Behind this panel, in the base of a refrigerated cabinet, a condensing unit blows out its warm air. The panel closes the lower rear and must come off for service.
- Position: y from the cabinet's middle, z from the lower edge of its casing. The cabinet is 590 mm wide; another panel starts at z = 367.5 mm.
- Free area: at least 80,000 mm².
- The unit's fan lies 277 mm or more inside. Fingers must not reach it; square openings up to 20 mm are safe from 120 mm.
- Frame behind, with pilot holes for 4.8 mm tapping screws: y = 0 and ±190 at z = 13; y = ±283 at z = 49, 202 and 337.
- Two 24 mm wide straps that keep the cabinet off the wall are held by the screws at z = 49 and 202, and need a flat seat.
- The unit runs on 230 V. The panel has no earth wire: its screws must earth it to the frame.
- Indoor use, wiped clean. 150 a year.

Air has to get out freely while fingers stay clear of a fan 277 mm inside. A flat 1.52 mm steel sheet does both, punched on a turret press and powder coated. One square tool makes all the air openings.

The openings are 19 mm squares, under the 20 mm limit. They stand 22.5 mm apart, which leaves 3.5 mm webs. Nineteen columns and twelve rows give 228 x 19² = 82,300 mm² of free area.

The field is 424 mm wide, so about 82 mm of plain sheet remains at each side. The wall straps and side screws get a flat, whole seat there, and a push against the wall goes into the frame behind, not into the webs.

The panel measures 588 x 366.5 mm, 1 mm inside the cabinet's edge on each side and 1 mm short of the panel above. Nine 5.8 mm holes let the 4.8 mm screws shift 0.5 mm to find their pilots.

Powder under every screw head would leave the panel without a sure earth, as the holes clear the shanks. So a 12 mm circle round each of the two holes at y = ±190, z = 13 is masked from the powder on the outer face, and an M5 toothed washer goes under each of those screws' heads. The washer is 10 mm wide and can sit 0.75 mm off centre, which takes 11.5 mm. In the frame, the screws' threads cut through any paint to the steel. An earth through tapping screws needs two, since one may work loose or be left out after service. A film of grease keeps rust off the bare steel round the washers.

CAD program (CadQuery, mm):

```python
"""Rear grille, drawn flat: X is the brief's y; Y is the height above the floor, 73.04 more than the brief's z."""

import cadquery as cq

SIDES = (-1, 1)
PANEL_HOLE = 5.8

HALF = 295
SHEET = 1.52
PLATE = 3.04
SCREW_Y = HALF - 12
CASTOR_H = 70
FOOT = CASTOR_H + PLATE
GRILLE_TOP = 440
SEAM = 520
MESH, MESH_PITCH, MESH_COUNT, MESH_Z = 19, 22.5, (19, 12), 238
STANDOFF_Z = (136, 261)
STANDOFF_SCREWS = (STANDOFF_Z[0] - 14, STANDOFF_Z[1] + 14)
TRAY_SCREWS = [(y, FOOT + 13) for y in (-190, 0, 190)]  # the outer two earth the panel: mask 12 mm round each from powder on the outer face, Z = 0
GRILLE_SCREWS = TRAY_SCREWS + [(s * SCREW_Y, 410) for s in SIDES]
FRONT_SCREWS = [(s * SCREW_Y, z) for s in SIDES for z in (122, 300, 480)]

GRILLE_PANELS = {  # top edge and screw holes
    "rear": (GRILLE_TOP - 0.5, GRILLE_SCREWS + [(s * SCREW_Y, z) for s in SIDES for z in STANDOFF_SCREWS]),
    "front": (SEAM, FRONT_SCREWS),
}
which = "rear"

top, screws = GRILLE_PANELS[which]
grille = (
    cq.Workplane("XY")
    .moveTo(0, (FOOT + top) / 2)
    .rect(2 * (HALF - 1), top - FOOT)
    .center(0, MESH_Z)
    .rarray(MESH_PITCH, MESH_PITCH, *MESH_COUNT)
    .rect(MESH, MESH)
    .center(0, -MESH_Z)
    .pushPoints(screws)
    .circle(PANEL_HOLE / 2)
    .extrude(SHEET)
)

result = grille
```
